Cooling air for a drone's motor has to enter through the right flank of the raised pod ahead of it. The skin there is 0.8 mm thick and has a vent that measures 8 by 21 mm in plan, with 3.5 mm corners.

Put the datum at the vent's middle, with y aft and x towards the left wing. The flank falls away to the right at roughly 50 degrees and is curved both ways. The part should catch the oncoming air at 14 to 23 m/s and turn it into the vent. Its mouth should have at least 150 mm². It may cover the flank from x -15 to 17 and from y -40 to 40, and should stand no more than 15 mm off it.

Loads are only air and careless hands. The aircraft is launched by catapult at 222 m/s². We need 100 a year, and the part need not come off.

A small hood on a doubly curved flank must match that surface closely to be bonded. I print it in PA12 powder, with its underside 0.15 mm off the skin for the adhesive.

The hood is 50 mm long, 22 mm wide and 12 mm high. It leans 45 degrees, so it stands nearly square on the flank. Its walls are 1.5 mm. The front is open, 19 mm wide and up to 10.5 mm high, or about 190 mm². The rear is closed, so the air has no way on but down through the skin.

The hood's own edges would give little to bond. A foot 1.2 mm thick, 22 by 62 mm in plan, therefore spreads beside and behind it on the skin and is open inside over the vent.

The model, in CadQuery:

```python
"""Pod scoop, in its place on the aircraft: the origin lies just ahead of the nose, with x towards the left wing, y aft and z up from the root chord plane.
The vent's middle, the brief's datum, is at x -29, y 555.5 here."""

import math
import cadquery as cq

UP, DOWN = 1, -1
STATIONS = (0.02, 0.08, 0.18, 0.32, 0.5, 0.7, 0.87)
BODY_LINES = [
    (0, 15, 612, (18, 41.5, 63, 71.5, 61, 39, 17.5), (13, 25, 34, 39, 37, 29, 17.5)),
    (30, 25, 612, (16, 36.5, 57, 65.5, 57, 37.5, 17), (12, 23.5, 32.5, 37.5, 36, 29, 17.5)),
    (60, 51, 609, (12, 27, 42, 51, 49.5, 33.5, 15), (9.5, 19, 28, 33, 33, 29, 17.5)),
    (100, 101, 600, (9, 19.5, 30, 37.5, 38, 27, 12), (7.5, 14.5, 21, 26.5, 31, 29, 18.5)),
    (150, 158, 591, (8, 16.5, 24, 28, 27, 19, 9), (6.5, 12.5, 18, 22, 27.5, 26.5, 17)),
    (222, 213, 578, (7.5, 15, 20.5, 22, 19.5, 13.5, 7), (6.5, 12, 16.5, 18.5, 17, 12, 6)),
]
ROOT_X, POD_END = BODY_LINES[-1][0], BODY_LINES[0][2]
POD_RISE = [(370, 0), (420, 2.5), (480, 16), (540, 35.5), (580, 49), (POD_END, 58.5)]  # y, height of the motor pod over the spine
POD_WIDTH, POD_FULLNESS = 32, 2.8
WING_LINES = [(ROOT_X, 213, 0, 578, 0, 1), (492, 350, 1, 591, 2, 0.66), (1078, 648, 6, 794, 15, 0.4)]
KINK_X = WING_LINES[1][0]
SKIN = 0.8
SEAM = 0.08  # half of the bond line between two skins
OVER = 0.15  # bond line of what lies on a skin
POD_SCOOP = (-27, 523, 573, 22, 12, 45)  # x, front, rear, width, height, lean
SCOOP_FOOT, SCOOP_FOOT_T = (-38, -16, 526, 588), 1.2


def curve(knots, values, start=None, end=None):
    """The cubic spline through values, as a function; start and end are its slopes there, or None for a free end."""
    n, h = len(knots) - 1, [b - a for a, b in zip(knots, knots[1:])]
    rate = [(b - a) / d for a, b, d in zip(values, values[1:], h)]
    rows = [[0, 2, 1, 3 * rate[0]] if start is None else [0, 1, 0, start]]
    rows += [[h[i], 2 * (h[i - 1] + h[i]), h[i - 1], 3 * (h[i] * rate[i - 1] + h[i - 1] * rate[i])] for i in range(1, n)]
    rows += [[1, 2, 0, 3 * rate[-1]] if end is None else [0, 1, 0, end]]
    for above, row in zip(rows, rows[1:]):
        f = row[0] / above[1]
        row[1], row[3] = row[1] - f * above[2], row[3] - f * above[3]
    slope = [0] * (n + 2)
    for i in range(n, -1, -1):
        slope[i] = (rows[i][3] - rows[i][2] * slope[i + 1]) / rows[i][1]

    def value(at):
        i = sum(knot <= at for knot in knots[1:-1])
        t = (at - knots[i]) / h[i]
        return values[i] + h[i] * t * (slope[i] + t * (3 * rate[i] - 2 * slope[i] - slope[i + 1] + t * (slope[i] + slope[i + 1] - 2 * rate[i])))

    return value


def steps(a, b, count):
    return [a + (b - a) * k / count for k in range(count + 1)]


def across(column, end=None):
    return curve([row[0] for row in BODY_LINES], [column(row) for row in BODY_LINES], 0, end)


SWEEP = (WING_LINES[1][1] - WING_LINES[0][1]) / (KINK_X - ROOT_X)
BODY_FRONT, BODY_REAR = across(lambda row: row[1], SWEEP), across(lambda row: row[2])
BODY_HEIGHTS = {side: [across(lambda row: row[3 if side == UP else 4][k]) for k in range(len(STATIONS))] for side in (UP, DOWN)}
POD = curve(*zip(*POD_RISE), 0)


def aerofoil(x, side):
    """Leading edge, trailing edge (y, z each) and half thickness over the root of the chord fraction, at x."""
    if x <= ROOT_X:
        edges, heights = (BODY_FRONT(x), 0, BODY_REAR(x), 0), [h(x) for h in BODY_HEIGHTS[side]]
    else:
        a, b = WING_LINES[:2] if x <= KINK_X else WING_LINES[1:]
        *edges, size = (u + (v - u) * (x - a[0]) / (b[0] - a[0]) for u, v in zip(a[1:], b[1:]))
        heights = [size * h for h in BODY_LINES[-1][3 if side == UP else 4]]
    return *edges, curve([0, *map(math.sqrt, STATIONS), 1], [SEAM, *heights, SEAM + SKIN])


def surface(x, t, side):
    """The outside at x, where t runs from 0 at the leading edge to 1 at the trailing edge."""
    y0, z0, y1, z1, half = aerofoil(abs(x), side)
    y = y0 + (y1 - y0) * t * t
    pod = POD(y) * math.exp(-abs(x / POD_WIDTH) ** POD_FULLNESS) if side == UP and y > POD_RISE[0][0] else 0
    return cq.Vector(x, y, z0 + (z1 - z0) * t * t + side * half(t) + pod)


def inward(x, t, side, depth):
    """The point that lies depth under the outside."""
    span, chord = surface(x + 0.01, t, side) - surface(x - 0.01, t, side), surface(x, t + 1e-4, side) - surface(x, t - 1e-4, side)
    return surface(x, t, side) - span.cross(chord).normalized() * (side * depth)


def height(x, y, side=UP, depth=0.0):
    """z of the outside over (x, y), or of the surface that lies depth under it."""
    u, v = x, y
    for _ in range(6 if depth else 1):
        y0, _, y1, _, _ = aerofoil(abs(u), side)
        point = inward(u, math.sqrt(max(v - y0, 0) / (y1 - y0)), side, depth)
        u, v = u + x - point.x, v + y - point.y
    return point.z


def spline(points):
    return cq.Edge.makeSpline(points, parameters=list(range(len(points))))


def ring(*runs):
    """A closed wire: a spline through each run of points, and lines from one run to the next."""
    edges = []
    for run, after in zip(runs, (*runs[1:], runs[0])):
        edges += [spline(run), cq.Edge.makeLine(run[-1], after[0])]
    return cq.Wire.assembleEdges(edges)


def grown(area, by):
    return area[0] - by, area[1] + by, area[2] - by, area[3] + by


def layer(area, top, bottom):
    """The solid over area (x0, x1, y0, y1) between two levels; a level is a height, or (side, depth under that skin)."""
    xs, ys = (steps(a, b, max(round((b - a) / 9), 5)) for a, b in (area[:2], area[2:]))
    run = lambda x, level: [cq.Vector(x, y, height(x, y, *level) if isinstance(level, tuple) else level) for y in ys]
    return cq.Solid.makeLoft([ring(run(x, top), run(x, bottom)[::-1]) for x in xs])


def prism(area, corner, z0=-100, z1=150):
    """A rounded rectangle in plan, drawn up from z0 to z1."""
    return (
        cq.Workplane("XY", origin=((area[0] + area[1]) / 2, (area[2] + area[3]) / 2, z0))
        .rect(area[1] - area[0], area[3] - area[2])
        .extrude(z1 - z0)
        .edges("|Z")
        .fillet(corner)
    )


x, front, rear, width, high, lean = POD_SCOOP


def duct(y0, y1, by):
    """The leaning scoop from y0 to y1, with its sides and top moved in by that much."""
    return (
        cq.Workplane("XZ", origin=(0, y0, (high - 16) / 2 - by))
        .rect(width - 2 * by, high + 16)
        .extrude(y0 - y1)
        .edges("|Y")
        .fillet(3 - by)
        .rotate((0, 0, 0), (0, 1, 0), -lean)
        .translate((x, 0, height(x, (front + rear) / 2)))
    )


foot = prism(SCOOP_FOOT, 3).intersect(cq.Workplane(obj=layer(grown(SCOOP_FOOT, 2), (UP, -OVER - SCOOP_FOOT_T), (UP, 1))))
below = cq.Workplane(obj=layer((x - 26, x + 24, front - 4, SCOOP_FOOT[3] + 4), (UP, -OVER), -20))

result = duct(front, rear, 0).union(foot).cut(duct(front - 1, rear - 1.5, 1.5)).cut(below)
```
